Each end of a linear track has a hydraulic shock absorber that catches the carriage if its drive and brake fail. This part carries the absorber on the side of an end housing.

- Absorber: thread M14 × 1.5 over nearly all of its 78 mm length, with a lock nut 17 mm across flats. Its axis lies 12 mm out from the housing's flat side and parallel to it.
- Housing: two M5 threads, 12.5 mm above and below the absorber's axis, square to the flat side, in a wall 6.5 mm thick.
- Load: 20 J taken over a 14 mm stroke, along the absorber's axis, in rare crashes.
- The absorber's position must be adjustable along its axis.
- Indoors, with welding spatter and dust.
- 120 a year.

20 J over 14 mm is at least 1.4 kN. A plain block of 6061, 16 × 24 × 36 mm, carries it with little machining. The absorber screws straight through the 16 mm thickness. That is over ten turns of thread, and it gives the adjustment; the lock nut bears on the block's end face.

The load acts 12 mm off the housing, so it tips the block about its edge, 8 mm from the screws: 1,400 × 12 / 8 = 2.1 kN, or 1.05 kN on each M5. A shorter block would raise that.

The two 5.5 mm screw holes run through the 24 mm depth, one on each side of the thread. M5 × 30 screws then reach 6 mm into the 6.5 mm wall. Between thread and screw hole 2.75 mm of metal remains, and the same outside the hole, which sets the 36 mm height.

CAD program (CadQuery, mm):

```python
"""Absorber block."""

import cadquery as cq

CLEAR = {2.5: 2.9, 3: 3.4, 4: 4.5, 5: 5.5, 6: 6.6}
ABSORBER_M = 14
MOUNT = (16, 24, 36)
MOUNT_SCREW = 12.5

block = (
    cq.Workplane("XY")
    .box(*MOUNT)
    .cut(cq.Workplane("YZ").circle(ABSORBER_M / 2).extrude(MOUNT[0] / 2, both=True))
    .cut(
        cq.Workplane("XZ")
        .pushPoints([(0, z) for z in (-MOUNT_SCREW, MOUNT_SCREW)])
        .circle(CLEAR[5] / 2)
        .extrude(MOUNT[1] / 2, both=True)
    )
)

result = block
```
